A furnace tube grows when hot and needs one fixed point, inside the left end of the lower shell. Two bought pillars hold the tube; this part holds the pillars.

- The end wall is 1.5 mm steel, and the shell is 427 mm wide inside.
- The pillars stand upright 17 mm from the wall and 46 mm to each side of the tube's axis. Their seats lie 43 mm below the axis, their hexagons are 10 mm across flats, and their M6 studs are 10 mm long.
- They pass on 100 N along the tube, 43 mm above their seats.
- More than 98 mm behind the axis, a bracket leaves only 12 mm free beside the wall.
- The heating chamber begins 50 mm from the wall.
- Air around it reaches 90 °C; 60 a year.

100 N at 43 mm above the seats would bend a 1.5 mm wall if the pillars stood on small lugs. So one flat rib runs along the wall for the full 427 mm and is welded to it and to both side walls. It is laser-cut from 5 mm S235, which welds easily and gives the M6 studs five full threads.

Over the middle 110 mm the rib stands 26 mm out from the wall, with 9 mm of steel beyond the pillars' centres. There the load bends it by about 100 × 45 = 4.5 N m. On a section of 110 × 5² / 6 = 458 mm³ that is 10 MPa.

Between 55 and 70 mm from the axis it tapers to 11 mm, so its rear end slips behind the bracket with 1 mm to spare. The front end has the same shape, which makes the part symmetrical.

The model, in CadQuery:

```python
"""Anchor rib. Spans the left end wall and carries the tube's two pillars; its narrow rear end passes behind the bracket.

Built about the point midway between the pillars' centres, at the height of their seats: 43 below the tube's axis, with the wall at x = -17. y points to the rear, z up.
"""

import cadquery as cq

SHEET = 1.5  # painted steel
PAD = 5.0  # welded plates
BODY_L = 1145
BODY_W = 430
BODY_IN_X, BODY_IN_Y = BODY_L / 2 - SHEET, BODY_W / 2 - SHEET
ANCHOR_X = -554
ANCHOR_Y = 46
ANCHOR_RIB_W, ANCHOR_RIB_END, ANCHOR_RIB_Y = 26, 11, (55, 70)

(wide, narrow), wall = ANCHOR_RIB_Y, -BODY_IN_X - ANCHOR_X
half = [
    (wall, BODY_IN_Y),
    (wall + ANCHOR_RIB_END, BODY_IN_Y),
    (wall + ANCHOR_RIB_END, narrow),
    (wall + ANCHOR_RIB_W, wide),
]
rib = (
    cq.Workplane("XY")
    .polyline([*half, *[(x, -y) for x, y in reversed(half)]])
    .close()
    .pushPoints([(0, -ANCHOR_Y), (0, ANCHOR_Y)])
    .circle(6 / 2)  # M6
    .extrude(-PAD)
)

result = rib
```
